Between the gear and the motor of an elbow drive we need a part that keeps the gear's grease in and carries the rotor's front bearing. Depths in mm run from the gear ring's rear face toward the motor.

The gear ring has a spigot 89.98 × 2.5; its moving parts reach 2.5 deep. The motor casing's face is at 6, with a recess 90 across and 2.8 deep. Everything lies in a 107 bore. The lip seal is 40 × 47 × 4. The bearing, 35 × 44 × 5, sits at 9.5 to 14.5 and must slide under an 80 N wave spring that is 1.5 high when fitted. Windings start at 9.5, outside a diameter of 64; magnets start at 15.

Sixteen M4 screws on a 99 circle, from 11.25°, clamp the stack, which passes 372 N m. A 4 mm dowel at 0° passes through; other parts locate it. Make 1,200 a year.

Gear and motor must share one axis, so this is a turned ring with a pilot on each side. I use 6061-T6 bar in two set-ups and drill it on the mill.

The front recess is 90 across and 3 deep. It takes the gear's spigot with 0.02 play and leaves 0.5 behind the moving parts. The flange is 6 thick and 106.85 across. A spigot of 89.96 × 2.5 enters the motor casing.

The seal is pressed into a 47 bore from 3 to 7. Behind it a 1 mm lip parts seal from spring, so the spring never pushes on the seal. The bearing slides in a 44 bore from 8 to 14. Its hub is 53 across: 4.5 of wall, and 5.5 of air to the windings. It ends 1 mm before the magnets.

The screw holes are 4.5. The dowel's hole is 4.6, loose on purpose, so that it can't fight the pilots.

CAD program (CadQuery, mm):

```python
"""Elbow bearing plate. z = 0 is the drive's output face; the gear ring's rear face, where the brief's depths start, lies at z = -55, and the motor is toward -z."""

import math
import cadquery as cq

EDGE = 0.3  # broken edges of turned pieces
SLIP = 0.04  # play of a pilot, off the shaft
SEAT_PLAY = 0.15  # of a drive in its housing
DOWEL_RELIEF = 0.6  # where a dowel must not locate, its hole is so much wider or longer
SPIGOT = 2.5
LIP = 1  # shoulders beside the rotor's bearings
SPRING_HEIGHT = 1.5  # wave spring as fitted
CLEAR = {2.5: 2.9, 3: 3.4, 4: 4.5, 5: 5.5, 6: 6.6, 8: 9, 10: 11}


class Module:
    """The sizes of one two-axis module. Its two drives are alike.

    In a drive, z = 0 is the output face, and depths run from there into the housing.
    Seals: bore, outside, width.
    """

    def __init__(self, body, circle, screws, screw, pilot, output_width, dowel, cup, plate, bearing, abutment, cam_seal):
        self.circle, self.screws, self.screw = circle, screws, screw
        self.pilot, self.dowel = pilot, dowel
        self.bearing, self.abutment, self.cam_seal = bearing, abutment, cam_seal
        self.rim_d = body - SEAT_PLAY
        self.spline_rear = output_width + cup
        self.casing_front = self.spline_rear + plate
        self.plate_front, self.plate_floor = self.spline_rear - SPIGOT, self.spline_rear + 0.5
        self.front_bearing = self.plate_floor + self.cam_seal[2] + LIP + SPRING_HEIGHT


ELBOW = Module(
    body=107, circle=99, screws=16, screw=4, pilot=90,  # drive
    output_width=19.5, dowel=4,
    cup=38,
    plate=3.5,
    bearing=(35, 44, 5), abutment=(38.5, 41),
    cam_seal=(40, 47, 4))


def polar(r, angle):
    return r * math.cos(math.radians(angle)), r * math.sin(math.radians(angle))


def ring_of(circle, count, start=0):
    return [polar(circle / 2, start + 360 * k / count) for k in range(count)]


def broken(corners, edge=EDGE):
    """A lathe profile (diameter, z) as (radius, z), with every square outside corner chamfered."""
    points = [cq.Vector(d / 2, z) for d, z in corners]
    sense = sum(a.cross(b).z for a, b in zip(points, points[1:] + points[:1]))
    out = []
    for before, here, after in zip(points[-1:] + points, points, points[1:] + points[:1]):
        a, b = here - before, after - here
        if a.normalized().cross(b.normalized()).z * math.copysign(1, sense) > 0.99 and min(a.Length, b.Length) > 2.2 * edge and here.x > 0:
            out += [here - a.normalized() * edge, here + b.normalized() * edge]
        else:
            out.append(here)
    return [(p.x, p.y) for p in out]


def turned(corners, edge=EDGE):
    """The solid that a lathe profile sweeps about z."""
    return cq.Workplane("XZ").polyline(broken(corners, edge)).close().revolve(360, (0, 0, 0), (0, 1, 0))


def body_holes(m):
    return ring_of(m.circle, m.screws, 180 / m.screws)


def clock_hole(m):
    """The pilots centre a drive's rings, and this one dowel clocks them and the housing. It backs up the screws, whose friction carries the circular spline's torque."""
    return [(m.circle / 2, 0)]


def bearing_plate_profile(m):
    """Its lip seal closes the gear's grease room. Behind that, the rotor's front bearing slides in it under the wave spring."""
    d, front, floor, hub, end = m.rim_d, -m.plate_front, -m.plate_floor, m.cam_seal[1] + 6, 0.5 - m.front_bearing - m.bearing[2]
    lip, spigot, pilot = -m.front_bearing + SPRING_HEIGHT, -m.casing_front - SPIGOT, m.pilot - SLIP
    return [(m.abutment[1], lip + LIP), (m.cam_seal[1], lip + LIP), (m.cam_seal[1], floor), (m.pilot, floor), (m.pilot, front), (d, front), (d, -m.casing_front), (pilot, -m.casing_front), (pilot, spigot),
            (hub, spigot), (hub, end), (m.bearing[1], end), (m.bearing[1], lip), (m.abutment[1], lip)]


m = ELBOW

plate = (
    turned(bearing_plate_profile(m))
    .copyWorkplane(cq.Workplane("XY", origin=(0, 0, -m.plate_front)))
    .pushPoints(body_holes(m))
    .hole(CLEAR[m.screw], m.casing_front - m.plate_front)
    .pushPoints(clock_hole(m))
    .hole(m.dowel + DOWEL_RELIEF, m.casing_front - m.plate_front)
)

result = plate
```
